Each end of a scissor arm on a lift platform is a fork that swings through 32 degrees on a lug that does not turn, and this pin is the hinge between them. The fork holds two sealed bearings, 17 mm bore, 7 mm wide, inner rings 21.2 mm across, with their outer faces 59.1 mm apart; the lug between them is 39 mm wide, has a 17.03 mm hole and, at its middle, an M6 thread square to the pin. The pin carries 0.66 kN, must not turn in the lug, needs about 0.3 mm of end play in the fork and has to come out again for service; the yearly need is 480.

The bearings should turn and the pin should not, so the pin slides through both bearings and is locked in the lug. I turn it from 42CrMo4, harden it and grind the 17 mm shank to suit the bearing bores.

A head 20 mm across and 2 mm thick stops it at one side. It is smaller than the inner ring, so it cannot rub on the seal. At the other end a standard circlip groove, 16.2 mm across, starts 59.36 mm from the head, which leaves the 0.3 mm of play.

At the middle the shank has a waist 15 mm across and 8 mm wide for an M6 set screw. Any burr the screw raises stays below the ground surface, so the pin still pulls out. The waist is also the weakest section: 0.33 kN × 16.3 mm / 331 mm³ gives only 16 MPa.

The model, in CadQuery:

```python
"""Pivot pin."""

import cadquery as cq

PLATE = 9.53
LEAD_IN = 0.5
ARM_T = 40
FORK = ARM_T / 2 + PLATE
PIN_D = 17
PIN_HEAD, PIN_HEAD_H, PIN_GROOVE, PIN_GROOVE_W, PIN_TIP = 20, 2, 16.2, 1.1, 1.9  # groove DIN 471
PIVOT_PLAY = 0.3  # end play; the fork is a bar (40 +-0.15) between two plates, whose bearing seats are measured from their inner faces, so the bar's thickness varies it and the plates' does not
PIN_GRIP, PIN_WAIST, PIN_WAIST_W = 2 * FORK + PIVOT_PLAY, 15, 8  # waist for the set screw
PIN_GROOVES = [(PIN_WAIST, FORK - PIN_WAIST_W / 2, PIN_WAIST_W), (PIN_GROOVE, PIN_GRIP, PIN_GROOVE_W)]  # diameter, start, width

pin = (
    cq.Workplane("XY")
    .circle(PIN_HEAD / 2)
    .extrude(-PIN_HEAD_H)
    .faces(">Z")
    .workplane()
    .circle(PIN_D / 2)
    .extrude(PIN_GRIP + PIN_GROOVE_W + PIN_TIP)
    .faces("<Z or >Z")
    .edges()
    .chamfer(LEAD_IN)
)
for floor, start, width in PIN_GROOVES:
    ring = cq.Workplane("XY").workplane(offset=start).circle(PIN_D).circle(floor / 2).extrude(width)
    pin = pin.cut(ring)

result = pin
```
